- Belly of a small flooded underwater vehicle; 1,500 a year.
- Datum: x to port, y aft, z up; upper joint at z 63.
- Upper shell: 6.4 mm bosses end at z 61.5, at (±116, -100), (±114, -8), (±89, 93), (±46, 168).
- Nose: seam at z 63 through (0, -144), (±60, -130), (±125, -107), 0.12 mm aft per mm up; lugs from z 29.5, holes at (±25, -140).
- Trim discs: a stack 45.5 across, z 6.7 to 14.2, centred at (0, -4). Their 46 mm cover, and any tool, hang from two M3 points 33 apart at z 12, opened often; 17 N.
- Tool socket at (0, 146): 32 mm flange resting at z 34.5, four M3 on a 25 mm circle, 17 mm cap passing down.
- Card cap: 27 mm, at (0, -121.5), with a 30 mm rim below the skin; it is unscrewed before the shell comes off. Tail socket: 12 mm, along y at z 63.
- Thruster ducts, 74.4 x 40: (±125, -51.5, 76.5) leaning 30° inboard, (±87.5, 141.5, 48) leaning 30° outboard.
- Foam with ballast, 0.58 kg, rests inside. Water must drain.

Everything here is reached from underneath, so the shape is arranged round vertical screws and a vertical mould opening. I mould it in PC-ABS with a 2.5 mm wall and paint it.

Eight deep wells rise to a 2 mm floor just under the upper bosses, so 9.5 mm screws are long enough at the seam. Each well's rim takes the boss's tip and locates the halves. Two shallower wells serve the nose lugs.

The disc pocket has a 1.5 mm roof. Its two M3 points are brass inserts melted into 7.5 mm bosses, because threads cut in plastic would wear with frequent opening.

The tool socket's flange rests on a 2.5 mm floor, and the 17.6 mm hole lets the shell come off over the cap. Six posts carry the foam clear of the skin. Seven slots, 13 x 3.4 mm, drain the tail, and the ducts have 1.2 mm of room all round.

Four 5 mm holes, at (±18, -28) and (±18, 20), drain the belly. Without them, water would stay about 8 mm deep round the disc pocket when the vehicle stands level: the floor there is near z 7, and the next way out, the gap round the card cap, is at about z 15.6. On the centre line the foam would cover the holes, with a gap of only 0.5 mm. Here it is cut away round the pocket, and the holes' lower edges are still within 1 mm of the lowest floor.

The part in CadQuery (millimetres):

```python
"""Lower shell."""

import math
import cadquery as cq

SPLIT_Z = 63  # where the shell halves meet
WALL = 2.5
DRAFT = 0.75
SHADOW = 0.1  # half the shadow gap at each seam
BODY_ROWS = [(-179, 8, 4, 4), (-178, 57, 24, 32), (-130, 128, 57, 60), (-45, 142, 70, 68), (45, 117, 68, 65), (135, 93, 53, 54), (192, 84, 12, 31), (193, 6, 3, 3)]
CHEEK_ROWS = [(-153, 36, 4, 4), (-151, 117, 24, 25), (-115, 147, 39, 35), (-50, 142, 59, 50), (10, 143, 56, 56), (45, 70, 10, 10)]
BODY_FULL = ((0.34, 0.53, 0.96), (0.43, 0.74, 0.83))
CHEEK_FULL = ((0.49, 0.97, 1.03), (0.35, 0.73, 1.2))
STATIONS = 16
DROOP, DROOP_FROM = 4, -60  # the widest line sinks toward the nose
SEAM_PLAN = [(0, -144), (30, -141), (60, -130), (84, -118), (100, -113.5), (125, -107), (150, -98)]
SEAM_LEAN = 0.12
RIDGE_PLAN = [(33, -136), (51, -10), (24, 128)]  # control points
RIDGE_W, RIDGE_H, RIDGE_ROOT = 8, 1.2, 0.6
RIDGE_SINK = (1.4, 0.55, 0.15, 0, 0, 0, 0, 0, 0, 0.15, 0.55, 1.4)  # the ridges fade at both ends
DRAIN_W, DRAIN_L, DRAIN_PITCH, DRAIN_Y, DRAINS = 3.4, 13, 7.3, 177, 7
TAIL_Y, TAIL_D, TAIL_ROOT_Y, TAIL_ROOT_D, TAIL_PANEL = 195, 23, 170, 38, 3  # boss for the tether socket
SHELL_SCREWS = [(116, -100), (114, -8), (89, 93), (46, 168)]
BOSS_D = 6.4
PASS_D = 3.2
WELL_D = 6.8
WELL_WALL = 1.7
WELL_FLOOR = 2
SPIGOT_H = 1.5
CHIN_SCREW = (25, -140)
CHIN_LUG_Z = 29.5
RIB_SPOTS, RIB_D = [(70, -10), (70, 70), (77, -92)], 4  # posts in the lower shell that carry the float
BELLY_Y = -4
BELLY_D = 46
BELLY_Z = 4.2
BELLY_SEAT_Z = 12
BELLY_PITCH = 33
BELLY_BOSS_Z = 17
COVER_T = 2.5
BELLY_ROOF_T = 1.5
BELLY_DRAINS, BELLY_DRAIN_D = [(18, -28), (18, 20)], 5  # beside the disc pocket, where the foam is cut away
INSERT_D = 4
INSERT_BOSS_D = 7.5
TRIM_T = 2.5
TRIMS = 3
TRIM_Z = BELLY_Z + COVER_T
BELLY_ROOF_Z = TRIM_Z + TRIMS * TRIM_T
CANT, CLOCK = 30, 35
FRONT_AT, REAR_AT = (125, -51.5, 76.5), (87.5, 141.5, 48)
DUCT_L = 40
DUCT_D = 74.4
DUCT_CREST_Z = -4
DUCT_INLET_D = 70.6
DUCT_OUTLET_D = 69.8
DUCT_GAP = 1.2
SCOOP_D = 65.6
DUCT_WAY = (44.8, 38.9)
SMALL_PASS = 2.4
CARD_Y = -121.5
WELL_FLANGE_D = 28
SOCKET_D = 12
SOCKET_FLANGE_D = 18
SOCKET_FLAT = 5.2  # from the axis; it keeps the socket from turning
PORT_Y = 146
PORT_Z = 32
PORT_FLANGE_D = 32
PORT_SCREW_R = 12.5
PORT_HOLE_D = 17.6
SIDES = (1, -1)
FAR = 250


def sin(angle):
    return math.sin(math.radians(angle))


def cos(angle):
    return math.cos(math.radians(angle))


def tan(angle):
    return math.tan(math.radians(angle))


def both(spots):
    """Each spot to port, then to starboard."""
    return [(side * x, y) for x, y in spots for side in SIDES]


def sided(side, origin, x_dir, z_dir):
    return cq.Plane(*[(side * v[0], v[1], v[2]) for v in (origin, x_dir, z_dir)])


FRONT_THRUSTERS = [sided(side, FRONT_AT, (-cos(CANT), 0, -sin(CANT)), (-sin(CANT), 0, cos(CANT))) for side in SIDES]
REAR_THRUSTERS = [sided(side, REAR_AT, (-cos(CANT) * sin(CLOCK), -cos(CLOCK), sin(CANT) * sin(CLOCK)), (sin(CANT), 0, cos(CANT))) for side in SIDES]
SOCKET = cq.Plane((0, TAIL_Y - TAIL_PANEL, SPLIT_Z), (-1, 0, 0), (0, 1, 0))


def placed(place, solid):
    return cq.Workplane(obj=solid.val().moved(cq.Location(place)))


def cut_all(body, tools):
    for tool in tools:
        body = body.cut(tool)
    return body


def turned(outline):
    """A solid of revolution about z from its (radius, z) outline."""
    return cq.Workplane("XZ").polyline(outline).close().revolve(360, (0, 0, 0), (0, 1, 0))


def post(d, start, end, draft=DRAFT):
    """A moulded boss or core pin along z: d across at its free end, start, and thicker toward end."""
    return turned([(0, start), (d / 2, start), (d / 2 + abs(end - start) * tan(draft), end), (0, end)])


def rod(d, start, end):
    return post(d, start, end, 0)


def blend(rows, t):
    """The row at t, 0 to 1, on the curve that these control rows span."""
    while len(rows) > 1:
        rows = [[a + (b - a) * t for a, b in zip(p, q)] for p, q in zip(rows, rows[1:])]
    return rows[0]


def row_at(rows, value):
    """The row on that curve whose first figure has this value."""
    low, high = (0, 1) if rows[0][0] < rows[-1][0] else (1, 0)
    for _ in range(30):
        t = (low + high) / 2
        low, high = (t, high) if blend(rows, t)[0] < value else (low, t)
    return blend(rows, t)


def arch(rise, reach, shoulder):
    """Control points of an arch that is 2 wide and 1 high."""
    crown = (64 - 12 * rise - 30 * shoulder) / 20
    return [(1, 0), (1, rise), (reach, shoulder), (0, crown), (-reach, shoulder), (-1, rise), (-1, 0)]


def widest(y, droop):
    return SPLIT_Z - droop * max((y - DROOP_FROM) / (BODY_ROWS[0][0] - DROOP_FROM), 0) ** 2


LOFTS = ((BODY_ROWS, BODY_FULL, DROOP), (CHEEK_ROWS, CHEEK_FULL, 0))


def belly_z(x, y):
    """Height of the belly over a spot."""
    found = []
    for rows, full, droop in LOFTS:
        _, half, _, down = row_at(rows, y)
        if rows[0][0] < y < rows[-1][0] and abs(x) < half:
            found.append(widest(y, droop) - row_at(arch(*full[1]), x / half)[1] * down)
    return min(found)


def lofted(rows, full, droop, inset):
    stations = [blend(rows, k / STATIONS) for k in range(STATIONS + 1)]
    middle, reach = (rows[0][0] + rows[-1][0]) / 2, (rows[-1][0] - rows[0][0]) / 2
    shrink = [1 - inset / max(s[k] for s in stations) for k in (1, 2, 3)]
    sections = []
    for y, *sizes in stations:
        y = middle + (y - middle) * (1 - inset / reach)
        half, *heights = (size * f for size, f in zip(sizes, shrink))
        sections.append(cq.Wire.assembleEdges([
            cq.Edge.makeBezier([cq.Vector(way * half * u, y, widest(y, droop) + way * high * v) for u, v in arch(*form)])
            for way, high, form in zip(SIDES, heights, full)
        ]))
    return cq.Workplane(obj=cq.Solid.makeLoft(sections))


def skin(inset):
    """Body and cheeks as one solid, so much smaller all round."""
    body, cheeks = (lofted(*form, inset) for form in LOFTS)
    return body.union(cheeks)


def ridge(side):
    sections, foot = [], RIDGE_W / 2 * (1 + RIDGE_ROOT / RIDGE_H)
    for k, sink in enumerate(RIDGE_SINK):
        x, y = blend(RIDGE_PLAN, k / (len(RIDGE_SINK) - 1))
        corners = [(x - foot, -RIDGE_ROOT), (x, RIDGE_H), (x + foot, -RIDGE_ROOT)]
        sections.append(cq.Wire.makePolygon([cq.Vector(side * u, y, belly_z(u, y) - (high - sink)) for u, high in corners], close=True))
    return cq.Workplane(obj=cq.Solid.makeLoft(sections))


def ahead_of_seam(shift):
    """All that lies ahead of the nose seam, moved aft by shift."""
    low = -SPLIT_Z
    plan = [(x, y + shift + SEAM_LEAN * 2 * low) for x, y in [(-x, y) for x, y in SEAM_PLAN[:0:-1]] + SEAM_PLAN]
    outline = (
        cq.Workplane("XY", origin=(0, 0, low))
        .spline(plan)
        .lineTo(plan[-1][0], -FAR)
        .lineTo(plan[0][0], -FAR)
        .close()
    )
    return cq.Workplane(obj=cq.Solid.extrudeLinear(outline.val(), [], cq.Vector(0, SEAM_LEAN, 1) * FAR))


def shell_outside():
    """The skin with the ridges of the lower half and the tail boss."""
    root = TAIL_ROOT_Y - TAIL_Y + TAIL_PANEL
    solid = skin(0)
    for side in SIDES:
        solid = solid.union(ridge(side))
    return solid.union(placed(SOCKET, turned([(0, TAIL_PANEL), (TAIL_D / 2, TAIL_PANEL), (TAIL_ROOT_D / 2, root), (0, root)])))


def shell_inside():
    root = TAIL_ROOT_Y - TAIL_Y + TAIL_PANEL
    return skin(WALL).union(placed(SOCKET, turned([(0, 0), (TAIL_D / 2 - WALL + 0.8, 0), (TAIL_ROOT_D / 2 - WALL, root), (0, root)])))


def duct_room():
    """The room that a duct takes in the shells."""
    end = DUCT_L / 2 + DUCT_GAP
    inlet, crest, outlet = (DUCT_INLET_D / 2 + DUCT_GAP, -end), (DUCT_D / 2 + DUCT_GAP, DUCT_CREST_Z), (DUCT_OUTLET_D / 2 + DUCT_GAP, end)

    def bend(point):
        """Radius of the arc to this point that runs along the axis at the crest."""
        dx, dz = crest[0] - point[0], crest[1] - point[1]
        return (dx ** 2 + dz ** 2) / (2 * dx)

    return (
        cq.Workplane("XZ")
        .moveTo(0, end)
        .lineTo(*outlet)
        .radiusArc(crest, bend(outlet))
        .radiusArc(inlet, bend(inlet))
        .lineTo(0, -end)
        .close()
        .revolve(360, (0, 0, 0), (0, 1, 0))
    )


def duct_way(place):
    """Room for the shell to pass a canted duct as it goes on, from the duct's lower end toward the other shell."""
    top, bottom = ([half - high * tan(DRAFT) for half in DUCT_WAY] for high in (-1, DUCT_L))
    return (
        cq.Workplane("XY", origin=(place.origin.x, place.origin.y, SPLIT_Z + 1))
        .ellipse(*top)
        .workplane(offset=-1 - DUCT_L)
        .ellipse(*bottom)
        .loft(ruled=True)
        .intersect(placed(place, rod(2 * DUCT_D, -DUCT_L / 2 - DUCT_GAP, DUCT_L * 1.5)))
    )


def scoop(wall=0):
    """The water's way out of the lower end of a canted duct; with a wall, the back of that trough."""
    start = DUCT_L / 2 + (-1 if wall else 0)
    return rod(SCOOP_D + 2 * wall, -start, -DUCT_L * 1.6)


def socket_hole():
    flat = cq.Workplane("XY").box(FAR, FAR, FAR).translate((SOCKET_FLAT + 0.15 - FAR / 2, 0, 0))
    return placed(SOCKET, rod(SOCKET_D + 0.3, -1, TAIL_PANEL + 1).intersect(flat))


def screw_wells():
    """x, y and the height of the face that bears on the boss above."""
    return [(x, y, SPLIT_Z - SPIGOT_H) for x, y in both(SHELL_SCREWS)] + [(x, y, CHIN_LUG_Z) for x, y in both([CHIN_SCREW])]


BELLY_SCREWS = both([(BELLY_PITCH / 2, BELLY_Y)])


def float_seat(x, y):
    return belly_z(x, y) + 3 * WALL


def lower_room():
    """The inside of the lower shell, less its screw wells, seats, posts and scoop walls."""
    room = cut_all(shell_inside(), [placed(place, scoop(WALL)) for place in REAR_THRUSTERS])
    for x, y, z in screw_wells():
        room = room.cut(post(WELL_D + 2 * WELL_WALL, SPLIT_Z + 1 if z > CHIN_LUG_Z else z, 0).translate((x, y, 0)))
    for x, y, z in screw_wells():
        if z > CHIN_LUG_Z:
            room = room.union(post(BOSS_D + 0.3, z, SPLIT_Z + 2).translate((x, y, 0)))
    room = room.cut(post(BELLY_D + 2 * WALL, BELLY_ROOF_Z + BELLY_ROOF_T, 0).translate((0, BELLY_Y, 0)))
    room = room.cut(post(PORT_FLANGE_D + 2 * WALL + 0.6, PORT_Z + WALL, 0).translate((0, PORT_Y, 0)))
    room = cut_all(room, [post(INSERT_BOSS_D, BELLY_BOSS_Z, BELLY_ROOF_Z).translate((x, y, 0)) for x, y in BELLY_SCREWS])
    return cut_all(room, [post(RIB_D, float_seat(x, y), 0).translate((x, y, 0)) for x, y in both(RIB_SPOTS)])


def lower_openings():
    """Openings whose walls look downward, and those whose walls look upward."""
    drains = [
        cq.Workplane("XY", origin=(0, DRAIN_Y, 0))
        .rarray(DRAIN_PITCH, 1, DRAINS, 1)
        .slot2D(DRAIN_L, DRAIN_W, 90)
        .extrude(SPLIT_Z - SOCKET_FLANGE_D * 0.7)
    ]
    drains += [post(BELLY_DRAIN_D, BELLY_Z + 3 * WALL, 0).translate((x, y, 0)) for x, y in both(BELLY_DRAINS)]
    wells = [
        post(WELL_D, z - WELL_FLOOR, 0)
        .union(rod(PASS_D if z > CHIN_LUG_Z else SMALL_PASS, z - 2 * WELL_FLOOR, z + 0.5))
        .translate((x, y, 0))
        for x, y, z in screw_wells()
    ]
    belly = post(BELLY_D + 0.4, BELLY_ROOF_Z, 0).translate((0, BELLY_Y, 0))
    for x, y in BELLY_SCREWS:
        belly = belly.cut(post(INSERT_BOSS_D, BELLY_SEAT_Z, BELLY_BOSS_Z).translate((x, y, 0)))
        belly = belly.union(rod(INSERT_D, 1, BELLY_BOSS_Z + 0.5).translate((x, y, 0)))
    port_screws = (
        cq.Workplane("XY", origin=(0, 0, 1))
        .polarArray(PORT_SCREW_R, 0, 360, 4)
        .circle(PASS_D / 2)
        .extrude(PORT_Z + 2 * WALL - 1)
    )
    port = (
        post(PORT_FLANGE_D + 0.6, PORT_Z, 0)
        .union(rod(PORT_HOLE_D, 1, PORT_Z + 2 * WALL))
        .union(port_screws)
        .translate((0, PORT_Y, 0))
    )
    card = post(WELL_FLANGE_D - 0.4, CHIN_LUG_Z - 3, 0).translate((0, CARD_Y, 0))
    downward = [placed(place, scoop()) for place in REAR_THRUSTERS] + drains + wells + [belly, port, card]
    upward = ([placed(place, duct_room()) for place in FRONT_THRUSTERS + REAR_THRUSTERS] + [placed(place, scoop()) for place in FRONT_THRUSTERS] +
              [duct_way(place) for place in REAR_THRUSTERS] + [socket_hole()])
    return downward, upward


def make_lower_shell():
    lower_half = cq.Workplane("XY", origin=(0, 0, SPLIT_Z - SHADOW)).rect(2 * FAR, 2 * FAR).extrude(-FAR)
    shell = shell_outside().intersect(lower_half).cut(lower_room()).cut(ahead_of_seam(SHADOW))
    for some in lower_openings():
        shell = cut_all(shell, some)
    return shell


result = make_lower_shell()
```
